This plate closes one side of a pool robot's tub and carries its running gear under water. x runs forward from the middle, y outward from the centre plane, z up from the pool floor, in mm.

- Tub wall: outer face y 143. Four 7.6 bosses end at y 155, at x ±96, z 39 and x ±114, z 112, for 3.5 screws.
- Close the wall's 30 wide slot from z 99 to 166.
- Wheel bushes: 29.1 outside, at x ±152.5, z 42; flange seat y 153.5.
- Pulley bush: 18.7 outside, at x 0, z 76; flange seat y 162.3. Belt pull 50 N, at y 161.6.
- Brush journal: 9 diameter, at x 0, z 22, ending at y 157.
- Brush link, on the left side only: at y 146.5 to 149.5, from an eccentric on the pulley's axis, round which it sweeps a radius of 18.2, to the brush's crank pin at x 15, z 22. The plate must keep it on the eccentric. The pin's 5.5 screw head reaches y 152.7 and swings between z 18.7 and 26.9.
- Belt tensioner: one 3.5 screw at x 56.5, z 40.4; it must not turn.
- Skirt: 8 mm posts ending at y 190, at x ±92, z 120 (screwed from inside) and x ±96, z 58.
- Handle bracket: feet at y 153.5, x ±54, z 160; 100 N upward, acting at y 190 and anywhere from x −47 to 47.
- 24,000 a year, the same piece for both sides.

Many bearings have to stand true to each other, so one ABS moulding holds them all. ABS hardly swells in water, and the pressed-in bushes take the wear of wheels and pulley.

The skin is 2.5 mm thick, from y 151 to 153.5. Ribs of 1.8 mm fill the space behind it, up to 0.2 mm from the tub. Each wheel bush sits in a deep boss with twelve radial ribs. The pulley's boss stands out to y 162.3, right under the belt, and has six gussets.

The handle pulls almost 40 mm outboard of the plate, so each bracket tab has two 2.1 mm ribs that run down into the skin. The skirt's posts are met by hollow posts, open from behind, through which a screwdriver reaches the screws. Similar cups fit over the tub's bosses.

A ring of 24 small teeth round the tensioner's screw keeps it from turning. A sunk panel and a tongue above it close the slot. Everything draws along y, so that the mould needs no slides. With one taper from end to end, the hollow posts' roots behind the skin would widen toward the tub by 0.08 mm a side and catch in the mould. So their outsides narrow toward the tub there by 0.6°, and the cups, whose roots would catch likewise, start in the skin.

The part in CadQuery (millimetres):

```python
"""Side plate. Carries the bushes of wheels and pulley, the brush bar, the tension stud, a skirt and a handle bracket. The pulley's boss keeps the brush link on its eccentric."""

import math
import cadquery as cq

WALL = 2.5
BRACKET_SCREWS, TAB_TOP, TAB_RIBS, TAB_RIB_END = [(-54, 160), (54, 160)], 174, (47, 59), 165  # the side plate's ribbed tabs carry the bracket
AXLE_X = 152.5
AXLE_Z = 42
PITCH = 10
WHEEL_TEETH = 22
PULLEY_TEETH = 15
IDLER_TEETH = 12
BELT_TEETH = 50
WHEEL_R, PULLEY_R, IDLER_R = (teeth * PITCH / math.tau for teeth in (WHEEL_TEETH, PULLEY_TEETH, IDLER_TEETH))
JOURNAL_D = 24
BELT_Y = 157.6
HUB_D = 14
BUSH_END = 162.3
MOTOR_Z = 76
IDLER_X = 62
STUD_THROW = 5.5
STUD_STEPS = 24
BRUSH_Z, CRANK, LINK_Y, LINK_T = 22, 15, 146.5, 3
TUB_Y = 143
PLATE_Y = 151
SLOT_TOP = 166
PLATE_SCREWS = [(x * way, z) for way in (1, -1) for x, z in ((96, 39), (114, 112))]
BOSS_END = PLATE_Y + 4
SKIRT_SCREWS, SKIRT_RESTS, POST_END = [(92, 120), (-92, 120)], [(96, 58), (-96, 58)], 190
POSTS = SKIRT_SCREWS + SKIRT_RESTS


def pad(x0, x1, z0, z1, a, b, draft=0.0):
    """A rectangle extruded along Y from a to b; it narrows toward b by the draft in degrees."""
    width, height = x1 - x0, z1 - z0
    first = cq.Workplane("ZX", origin=((x0 + x1) / 2, a, (z0 + z1) / 2)).rect(height, width)
    if not draft:
        return first.extrude(b - a)
    inset = abs(b - a) * math.tan(math.radians(draft))
    return first.workplane(offset=b - a).rect(height - 2 * inset, width - 2 * inset).loft(ruled=True)


def round_pad(x, z, d, a, b, draft=0.0):
    """A circle extruded along Y from a to b; it narrows toward b by the draft in degrees."""
    first = cq.Workplane(cq.Plane((x, a, z), (0.6, 0, 0.8), (0, 1, 0))).circle(d / 2)
    if not draft:
        return first.extrude(b - a)
    inset = abs(b - a) * math.tan(math.radians(draft))
    return first.workplane(offset=b - a).circle(d / 2 - inset).loft(ruled=True)


def group(shapes):
    """The solids of several features on one stack."""
    return cq.Workplane("XY").newObject([solid for shape in shapes for solid in shape.solids().vals()])


def ends(shapes):
    """Features of the front and their mirror images at the rear."""
    return group([image for shape in shapes for image in (shape, shape.mirror("YZ"))])


def loop(wheels):
    """The length of the pitch line clockwise round wheels (x, z, radius; negative where it presses on the back)."""
    angles, length = [], 0
    for (x0, z0, r0), (x1, z1, r1) in zip(wheels, [*wheels[1:], wheels[0]]):
        angles.append(math.atan2(z1 - z0, x1 - x0) + math.acos((r0 - r1) / math.hypot(x1 - x0, z1 - z0)))
    for k, (x, z, r) in enumerate(wheels):
        come, go, (x1, z1, r1) = angles[k - 1], angles[k], wheels[(k + 1) % len(wheels)]
        length += abs(r) * (math.copysign(1, r) * (come - go) % math.tau)
        length += math.sqrt((x1 - x) ** 2 + (z1 - z) ** 2 - (r - r1) ** 2)
    return length


def belt_wheels(idler_z):
    return [(AXLE_X, AXLE_Z, WHEEL_R), (IDLER_X, idler_z, IDLER_R), (0, MOTOR_Z, PULLEY_R)]


IDLER_Z = min((z / 10 for z in range(300, 480)), key=lambda z: abs(loop(belt_wheels(z)) - BELT_TEETH * PITCH))
STUD_X = IDLER_X - STUD_THROW


def plate_outline():
    half = [(AXLE_X - 14, 14), (AXLE_X - 8, 72), (126, 134), (60, 134), (60, TAB_TOP), (43, TAB_TOP), (34, 134)]
    return [*half, *[(-x, z) for x, z in half[::-1]]]


def slot_cover(depth=0.0):
    """The sunk panel that closes the tub's slot over the motor shaft."""
    return pad(-18 - depth, 18 + depth, 98.6 - depth, 200 + depth, TUB_Y + 0.2 + WALL - depth, PLATE_Y + WALL + 1, -1)


def side_plate_hollows(depth=0.0):
    """Posts for the skirt and cups over the tub's bosses, seen from inside."""
    posts = [round_pad(x, z, 9.4 + 1.6 * depth, TUB_Y - 1, POST_END - WALL + depth, 0.6) for x, z in POSTS]
    return posts + [round_pad(x, z, 8.1 + 1.6 * depth, PLATE_Y - 1, BOSS_END + depth, 1) for x, z in PLATE_SCREWS]


def turned(shape, angle, x, z):
    """A feature turned about Y, then moved to x, z."""
    return shape.rotate((0, 0, 0), (0, 1, 0), angle).translate((x, 0, z))


def serrations():
    """The ring of teeth round the tension stud's screw."""
    y = PLATE_Y + WALL
    profile = [(y - 0.3, -0.5), (y, -0.5), (y + 0.5, 0), (y, 0.5), (y - 0.3, 0.5)]
    tooth = cq.Workplane("YZ", origin=(4.4, 0, 0)).polyline(profile).close().extrude(1.5)
    return [turned(tooth, 360 * k / STUD_STEPS, STUD_X, IDLER_Z) for k in range(STUD_STEPS)]


HUB_Y = LINK_Y + LINK_T + 0.3

y0, y1, back = PLATE_Y, PLATE_Y + WALL, TUB_Y + 0.2

plate = cq.Workplane("XZ", origin=(0, y0, 0)).polyline(plate_outline()).close().extrude(-WALL)
plate = plate.edges("|Y").filter(lambda e: abs(abs(e.Center().x) - 126) < 0.1).fillet(8)
plate = plate.edges("|Y").filter(lambda e: abs(abs(e.Center().x) - 43) < 0.1).fillet(3)
plate = plate.union(ends([round_pad(AXLE_X, AXLE_Z, 70, y0, y1)]))
plate = plate.union(ends([round_pad(AXLE_X, AXLE_Z, JOURNAL_D + 10.5, y1, back, 0.8)]))

wedge = (
    cq.Workplane("XY")
    .polyline([(15, y0 + 2), (36, y0 + 2), (36, y0 - 3.5), (15, back + 0.5)])
    .close()
    .extrude(2, both=True)
)
rib = pad(16, 34.8, -0.9, 0.9, y0 + 1, back, 0.8).intersect(wedge)
plate = plate.union(ends([turned(rib, 30 * k, AXLE_X, AXLE_Z) for k in range(12)]))
plate = plate.union(ends([pad(x0, x1, z0, z0 + 1.8, y0 + 1, back, 0.6) for z0, x0, x1 in ((70, 22, 132), (97, 12, 130), (131, 19, 121))]))
plate = plate.union(ends([pad(x, x + 1.8, z, 132, y0 + 1, back, 0.6) for x, z in ((TAB_RIBS[0], 20), (66, 20), (106, 15))]))

web = (
    cq.Workplane("YZ")
    .polyline([(y0, 106), (TAB_RIB_END, 126), (TAB_RIB_END, TAB_TOP - 14), (y1, TAB_TOP), (y0, TAB_TOP)])
    .close()
    .extrude(70)
)
plate = plate.union(ends([pad(x, x + 2.1, 100, 180, y0 + 0.9, 170, 0.6).intersect(web) for x in TAB_RIBS]))

inside = pad(-200, 200, 0, 200, 100, y0 + 1)
plate = plate.union(group([h.cut(inside) for h in side_plate_hollows(WALL)]))
plate = plate.union(group([round_pad(x, z, 13.2, y0 + 1, back, 0.6) for x, z in POSTS]))  # the posts' roots narrow toward the tub, to leave the mould
plate = plate.union(slot_cover(WALL).intersect(pad(-40, 40, 90, 134, 100, y1)))
plate = plate.union(pad(-20.5, 20.5, 133, SLOT_TOP, back, back + WALL))
plate = plate.cut(group([slot_cover(), *side_plate_hollows()]))

plate = plate.union(group([
    round_pad(0, BRUSH_Z, 14, y0 + 1, y1 + 3.5, 1),
    round_pad(STUD_X, IDLER_Z, 7.6, y0 + 1, back, 0.6),
    *serrations(),
]))
plate = plate.union(group([
    round_pad(0, MOTOR_Z, HUB_D + 9.8, y0 + 1, BUSH_END, 0.6),
    round_pad(0, MOTOR_Z, HUB_D + 9.8, y0 + 1, HUB_Y + 0.3, 0.6),
]))
gusset = pad(10.5, 34, -0.9, 0.9, y1 - 1, BELT_Y - 1.6, 1)
plate = plate.union(group([turned(gusset, turn, 0, MOTOR_Z) for turn in (-20, 20, 65, 115, 160, 200)]))

plate = plate.cut(pad(CRANK - 6, CRANK + 5, 5, BRUSH_Z + 10, 140, 160).edges("|Y").fillet(4))
plate = plate.cut(ends([round_pad(AXLE_X, AXLE_Z, JOURNAL_D + 5.04, y1, 140, 0.63)]))
plate = plate.cut(group([
    round_pad(0, MOTOR_Z, HUB_D + 4.64, BUSH_END, 140, 0.6),
    round_pad(0, BRUSH_Z, 9.4, 140, 160),
]))
plate = plate.cut(round_pad(STUD_X, IDLER_Z, 2.8, 140, 160))
plate = plate.cut(group([round_pad(x, z, 3.8, y0 - 0.5, 200) for x, z in [*POSTS, *PLATE_SCREWS, *BRACKET_SCREWS]]))

result = plate
```
